A heated chamber in a benchtop oven rests at its rear on a sheet-metal leg. The oven's thin base would sag under it, so this part must carry the leg's load to the two rear feet.

Datum: the base's upper face, midway between the rear feet.

- The feet are at x = ±182 mm. Their 3.5 mm screws come up through the base and stand 6.5 mm above it.
- The leg brings 155 N, shared between x = ±60 mm.
- The leg's foot is 160 mm wide. It reaches from 15 mm in front of the feet's line to 13 mm behind it, and its underside is 1.5 mm above the base. Its front edge is bent up, with an outside radius of 4 mm.
- The foot strays up to 2 mm each way and moves 1.1 mm back as the chamber heats.
- Sag: 0.25 mm at most.
- Room: 415 mm long, 42 mm wide, 20 mm high. Nothing may hang below the base.
- 400 a year.

The leg needs a flat floor 1.5 mm thick and a stiff beam within 20 mm of height. A U-channel with its open side up gives both: the foot lies on the web, and the flanges stand in front of and behind it.

I cut it from 1.5 mm DC01 sheet and bend two flanges, 18 mm high. The section's second moment is about 3,300 mm⁴. With 77.5 N at each of two points, 122 mm in from the feet, it sags about 0.2 mm, and the stress is about 38 MPa.

The channel is 38 mm wide, which leaves 35 mm between the flanges for the 28 mm foot and its movement. At 400 mm long it runs 18 mm past each foot. Holes of 6.6 mm at x = ±182 mm let the feet's screws pass without touching. It can be spot-welded to the base through the web, so nothing hangs below.

The part in CadQuery (millimetres):

```python
"""Base channel. Lies open side up on the base, from one rear foot to the other; the chamber's leg slides in it."""

import cadquery as cq

SHEET = 1.5  # bent at a radius of one thickness
M6_CLEAR = 6.6
BEAM_L = 400
BEAM_W = 38
BEAM_H = 18
FOOT_X = (-182, 182)
UP = (True, True, False)


def channel(length, w, h):
    """A folded channel along x, its web on z = 0."""
    outer = cq.Workplane("XY").box(length, w, h, centered=UP).edges("|X and <Z").fillet(2 * SHEET)
    inner = (
        cq.Workplane("XY", origin=(0, 0, SHEET))
        .box(length, w - 2 * SHEET, h - SHEET, centered=UP)
        .edges("|X and <Z")
        .fillet(SHEET)
    )
    return outer.cut(inner)


beam = (
    channel(BEAM_L, BEAM_W, BEAM_H)
    .faces("<Z")
    .workplane(origin=(0, 0, 0))
    .pushPoints([(x, 0) for x in FOOT_X])
    .hole(M6_CLEAR)  # the feet's screws pass
)

result = beam
```
